The backrest of an all-terrain wheelchair needs a soft body between its board and its cover.

- Board: flat, 478 mm wide and 494 mm tall, narrowing above 327 mm to 265 mm at the top, with rounded corners. The soft body covers it edge to edge.
- Four tee nuts lie in the board, 130 mm either side of the middle, 38 and 318 mm above its lower edge. Flanges 19 mm across stand 1.3 mm proud, and screw tips 2 mm.
- The cover is 1 mm stretch cloth, with a seam round the front edge that must lie flush.
- A 113 kg rider, reclined to 36.5° from upright, leans on it with about 660 N for hours.
- It should settle the rider's back in the middle and leave air channels behind it.
- No more than 60 mm thick.
- 400 a year.

The shape is rounded and ribbed all over, which cutting from slab foam would give only in many glued pieces. Polyurethane foam poured into a shut mould comes out in one, and the mould sees little pressure, so it can be cheap enough for 400 a year.

The border is 49 mm thick, with its front edge rounded to 37 mm so the cloth stretches over it without creasing.

The middle is sunk over a width of about 246 mm. Six rolls run across it, 53 mm apart. Their crests lie 4 mm below the border, which guides the back to the middle; the grooves between them lie 12 mm below, for air. Even in a groove, 37 mm of foam remains over the board.

Each groove ends at both sides against the border, which stands 12 mm over it, so a back that leans on the border and the rolls would shut the air in. A channel as deep as the grooves therefore runs up the middle, through all six rolls, from the lower edge to the upper. It is 27 mm wide in the foam, and 25 mm once the cloth lines it. The cover's designer is asked to glue the cloth down into the channel and the grooves, since cloth stretched across either would shut it again.

Pockets about 22 mm wide and 8 mm deep clear the tee nuts and screw tips. A shallow groove round the front edge takes the cover's seam. The channel's floor comes out level with the bottom of this groove, so the seam runs straight across. The back is flat for gluing.

The part in CadQuery (millimetres):

```python
"""Back foam. y = 0 lies 1 mm below the board's lower edge, and z = 0 on the board's back, so the foam starts at z = 12."""

import math
import cadquery as cq


def cos(angle):
    return math.cos(math.radians(angle))


def tan(angle):
    return math.tan(math.radians(angle))


POST_L = 462
SEAT_BOLT_Y = 130
BACK_BAR = 182
CLOTH = 1
BOARD = 12
SEAM_R = 5
SEAM_DEPTH = 1.4
BACK_W, BACK_H, BACK_T, BACK_SHOULDER, BACK_CROWN, BACK_AT, BACK_EDGE = 480, 496, 62, 328, 266, 143, 38
PANEL_W, PANEL_FROM, PANEL_DEPTH, PLEATS, PLEAT = 246, 20, 13, 6, 53
CHANNEL_W = 25  # between the cloth on its walls
BACK_BOLTS = [(y, s - BACK_AT) for s in (BACK_BAR, POST_L) for y in (-SEAT_BOLT_Y, SEAT_BOLT_Y)]
TEE_FLANGE = 19


def back_edge(inset, z):
    """The back's outline at height z, from corners (x, y, radius)."""
    w, slope = BACK_W / 2 - inset, math.degrees(math.atan2(BACK_W - BACK_CROWN, 2 * (BACK_H - BACK_SHOULDER)))
    half = [(w, inset, 56 - inset), (w, BACK_SHOULDER - inset * tan(slope / 2), 70 - inset), (BACK_CROWN / 2 - inset * tan(45 - slope / 2), BACK_H - inset, 56 - inset)]
    points = half + [(-x, y, r) for x, y, r in reversed(half)]
    edge = cq.Workplane("XY", origin=(0, 0, z))
    for k, (x, y, r) in enumerate(points):
        here = cq.Vector(x, y)
        a, b = ((cq.Vector(*points[(k + step) % len(points)][:2]) - here).normalized() for step in (-1, 1))
        angle = a.getAngle(b) / 2
        reach = r / math.tan(angle)
        start, end = here + a * reach, here + b * reach
        middle = here + (a + b).normalized() * (r / math.sin(angle) - r)
        edge = edge.lineTo(start.x, start.y) if k else edge.moveTo(start.x, start.y)
        edge = edge.threePointArc((middle.x, middle.y), (end.x, end.y))
    return edge.close()


def seam(path, inset):
    """What the stitching draws in along a path that lies over the cover."""
    start = cq.Plane(origin=path.startPoint(), normal=path.tangentAt(0))
    return cq.Workplane(start).circle(SEAM_R + inset).sweep(path)


# the sunk panel with its rolls, and the channel that lets the air out of its grooves
top, crown = PANEL_FROM + PLEATS * PLEAT, 9
radius = (PLEAT ** 2 / 4 + crown ** 2) / (2 * crown)
floor = BACK_T - PANEL_DEPTH + 1 - CLOTH
sunk = (
    cq.Workplane("XY", origin=(0, 0, floor))
    .rect(PANEL_W + 2 * CLOTH, 2 * (top + CLOTH))
    .extrude(PANEL_DEPTH + CLOTH)
    .edges("|Z")
    .fillet(8 + CLOTH)
)
for k in range(PLEATS):
    roll = (
        cq.Workplane("YZ")
        .center(PANEL_FROM + (k + 0.5) * PLEAT, BACK_T - PANEL_DEPTH + crown - radius)
        .circle(radius - CLOTH)
        .extrude(BACK_W, both=True)
    )
    sunk = sunk.cut(roll)
channel = (
    cq.Workplane("XY", origin=(0, 0, floor))
    .rect(CHANNEL_W + 2 * CLOTH, 2 * BACK_H)
    .extrude(PANEL_DEPTH + CLOTH)
)
sunk = sunk.union(channel)  # each roll stops at the channel

reach = (BACK_EDGE + SEAM_R - SEAM_DEPTH) * cos(45)  # the seam between face and border runs round the edge
path = back_edge(BACK_EDGE - reach, BACK_T - BACK_EDGE + reach).val()

foam = (
    back_edge(CLOTH, BOARD)
    .extrude(BACK_T - CLOTH - BOARD)
    .faces(">Z")
    .edges()
    .fillet(BACK_EDGE - CLOTH)
    .cut(sunk)
    .cut(seam(path, CLOTH))
)

for x, y in BACK_BOLTS:  # room for the tee nuts and the screws' tips
    foam = foam.cut(cq.Workplane(obj=cq.Solid.makeCone(TEE_FLANGE / 2 + 1.5, TEE_FLANGE / 2 + 1, 8, cq.Vector(x, y, BOARD))))

result = foam
```
